Beside its flywheel, a nail machine's crankshaft runs in a ball bearing whose seat is split at the height of the shaft's axis. The lower half is in the cast-iron bed; the upper half is to be designed. Datum: the shaft's axis; x is horizontal across it, z up.

- Bearing: 6311, sealed and greased for life, 120 mm outside, 29 mm wide. Its outer ring must be free to slide along the seat, as the crank is located elsewhere.
- Bed: seat 38 mm wide, joint at z 0, in a notch 210 mm wide. M16 threads at x ±86.
- Both halves must form one round bore, also after the crank has been taken out and refitted.
- Load: flywheel and belts press with up to 2.55 × 346 / 268 = 3.3 kN, mostly down into the bed.
- Room: a sheet cover crosses at x −80 to −78 with its lower edge at z 65; behind it the opening's upper edge is at z 96.
- 120 machines a year, one each.

Roundness matters more here than strength. The cap is milled from GJL-300 bar with stock left in its seat. It is then bolted to its own bed, and both halves are honed as one bore. Being iron like the bed, they cut alike.

To come back to the same place, the cap fits the bed's 210 mm notch with only 0.02 mm to spare. But it also fits turned end for end, and then the two halves no longer match. So before honing, cap and bed are stamped with the same number beside the joint, both on the flywheel's side. It differs from machine to machine, and isn't modelled. The bore is plain from end to end. At 120 mm it would leave a 120 mm ring no play, and a cap that comes back 0.02 mm to one side would pinch it. It is honed to 120.025 to 120.045 mm, which leaves the ring at least 0.005 mm even then. The model below has the middle of that, 120.035 mm. The bed's designer is asked to put the same honed size and the stamped number on the bed's drawing. In its 38 mm the bearing can float 4.5 mm each way. There is no oil port, because the bearing is sealed.

The lugs are 45 mm high. With 16 mm screw heads they reach z 61, below the cover's edge at 65. The crown is cut off at x ±72, which clears both the heads and the cover. Over the bore it is 28.5 mm thick. Even if the whole 3.3 kN turned upward, each M16 screw would take just 1.65 kN.

The part in FreeCAD (millimetres):

```python
"""Outboard cap. The outboard bearing's outer ring floats in its seat, and is led by its balls."""

import FreeCAD as App
import Part
from FreeCAD import Vector
import math

SLIP = 0.02  # the cap's play in the bed's notch
CLEAR = {3: 3.4, 4: 4.5, 5: 5.5, 6: 6.6, 8: 9, 10: 11, 12: 13.5, 16: 17.5}
MAIN_OD = 125
OUTBOARD_OD = 120
SEAT_PLAY = 0.035  # the middle of 0.025 to 0.045: the ring slides, even if the cap comes back SLIP to one side
CAP_W = 38
CAP_L = 210
CAP_BOLT = 86
CAP_LUG = 45


def both(half, middle=0):
    return middle - half, middle + half


def bearing_cap(bore):
    """Its seat is plain, and is honed to size as one bore with the bed's."""
    y = -CAP_W / 2
    crown = (MAIN_OD + 52) / 2
    seat = bore / 2
    end = (CAP_L - SLIP) / 2
    step = CAP_BOLT - 14
    shoulder = math.sqrt(crown**2 - step**2)

    right = Part.makePolygon([
        Vector(seat, y, 0),
        Vector(end, y, 0),
        Vector(end, y, CAP_LUG),
        Vector(step, y, CAP_LUG),
        Vector(step, y, shoulder),
    ])
    top = Part.Arc(Vector(step, y, shoulder), Vector(0, y, crown), Vector(-step, y, shoulder)).toShape()
    left = Part.makePolygon([
        Vector(-step, y, shoulder),
        Vector(-step, y, CAP_LUG),
        Vector(-end, y, CAP_LUG),
        Vector(-end, y, 0),
        Vector(-seat, y, 0),
    ])
    inside = Part.Arc(Vector(-seat, y, 0), Vector(0, y, seat), Vector(seat, y, 0)).toShape()

    profile = Part.Wire(right.Edges + [top] + left.Edges + [inside])
    body = Part.Face(profile).extrude(Vector(0, CAP_W, 0))
    bolts = [Part.makeCylinder(CLEAR[16] / 2, CAP_LUG, Vector(x, 0, 0)) for x in both(CAP_BOLT)]
    return body.cut(bolts)


# Before honing, cap and bed are stamped with the same number beside the joint, on the flywheel's side (-y)
result = bearing_cap(OUTBOARD_OD + SEAT_PLAY)
Part.show(result)
```
